Inside a robot's torso, one part carries the computer and the power electronics, about 1.5 kg, and goes in as a unit. Positions are (x, z): x from the robot's centreline, z the height above the room's floor, in mm.

- Two upright posts, 20 mm wide, at x = ±95, with M4 nuts at z = 1,030 and 1,205.
- Front: computer, 110 square, centre (0, 1,164), M3 threads on a 90 square; power board, 130 × 80, centre (12, 1,052), M3 standoffs at 120 × 70.
- Rear, each with two M3 lug holes side by side: converter, 98 × 52, centre (−22, 1,172), 88 apart; contactor, 64 × 44, centre (−45, 1,052), 54 apart; braking shunt, 72 × 44, centre (47, 1,052), 62 apart.
- Leads must cross from rear to front near the power board's upper edge.
- Room: 210 wide over the posts; z from 976 to 1,238.
- Warm air rises past both faces. Five a year.

All the units can share one plane, so a flat plate does the job, and no bend is needed. It is laser-cut from 3 mm 5052 sheet, 208 × 226 mm, then drilled, tapped and chamfered round its window. The aluminium also spreads the heat of the converter and the shunt.

Four 4.5 mm holes meet the nuts in the posts. The computer has its own threads, so it gets clearance holes and is screwed from behind; the converter lies between those two rows of screws and leaves their heads free. All other units use M3 threads in the sheet. Six turns of thread are enough for these light parts, and no loose nuts can fall into live electronics.

The power board ends at z = 1,092 and the computer begins at 1,109. A window of 104 × 14 mm fits between them and lets the leads change sides by a short way. Its corners have a 5 mm radius, and the plate's outer corners too. On a sharp, bare edge a 48 V lead could chafe through and short to the plate. So the window's edges are broken by 0.5 mm on both faces, and each lead wears a shrink sleeve where it passes, put on before its plug.

The part in CadQuery (millimetres):

```python
"""Electronics tray. Drawn flat: its y is the height above the floor, its z points to the front."""

import cadquery as cq

POST_X = 95
TRAY_T, TRAY_Z0, TRAY_Z1, TRAY_SCREW_Z = 3, 1000, 1226, (1030, 1205)
COMPUTER_AT = (0, 1164)
COMPUTER_PITCH = 90
POWER_BOARD_AT = (12, 1052)
POWER_BOARD_HOLES = (120, 70)
CONVERTER_AT = (-22, 1172)
CONVERTER_PITCH = 88
CONTACTOR_AT, CONTACTOR_PITCH = (-45, 1052), 54
SHUNT_AT, SHUNT_PITCH = (47, 1052), 62
TRAY_WINDOW = (-40, 64, 1094, 1108)  # the leads change sides here, each in a shrink sleeve
EDGE_BREAK = 0.5  # on the window's edges, so that they don't chafe the leads
CLEARANCE = {2: 2.4, 2.5: 2.9, 3: 3.4, 4: 4.5, 5: 5.5, 6: 6.6, 8: 9}


def grid(middle, across, along):
    return [(middle[0] + u * across / 2, middle[1] + v * along / 2) for u in (-1, 1) for v in (-1, 1)]


def pair(middle, across):
    return [(middle[0] + u * across / 2, middle[1]) for u in (-1, 1)]


def rounded(u0, u1, v0, v1, radius):
    """A plate of the tray's thickness with rounded corners."""
    return (
        cq.Workplane("XY")
        .moveTo((u0 + u1) / 2, (v0 + v1) / 2)
        .rect(u1 - u0, v1 - v0)
        .extrude(TRAY_T)
        .edges("|Z")
        .fillet(radius)
    )


TRAY_THREADS = [*grid(POWER_BOARD_AT, *POWER_BOARD_HOLES), *pair(CONVERTER_AT, CONVERTER_PITCH), *pair(CONTACTOR_AT, CONTACTOR_PITCH), *pair(SHUNT_AT, SHUNT_PITCH)]
TRAY_SCREWS = [(x, z) for x in (-POST_X, POST_X) for z in TRAY_SCREW_Z]

tray = (
    rounded(-POST_X - 9, POST_X + 9, TRAY_Z0, TRAY_Z1, 5)
    .pushPoints(TRAY_SCREWS)
    .circle(CLEARANCE[4] / 2)
    .cutBlind(TRAY_T)
    .pushPoints(grid(COMPUTER_AT, COMPUTER_PITCH, COMPUTER_PITCH))
    .circle(CLEARANCE[3] / 2)
    .cutBlind(TRAY_T)
    .pushPoints(TRAY_THREADS)
    .circle(3 / 2)  # M3
    .cutBlind(TRAY_T)
    .cut(rounded(*TRAY_WINDOW, 5))
)

x0, x1, y0, y1 = TRAY_WINDOW
rims = cq.selectors.BoxSelector((x0 - 1, y0 - 1, -1), (x1 + 1, y1 + 1, TRAY_T + 1), boundingbox=True)
tray = tray.faces("|Z").edges(rims).chamfer(EDGE_BREAK)  # the window's, on both faces

result = tray
```
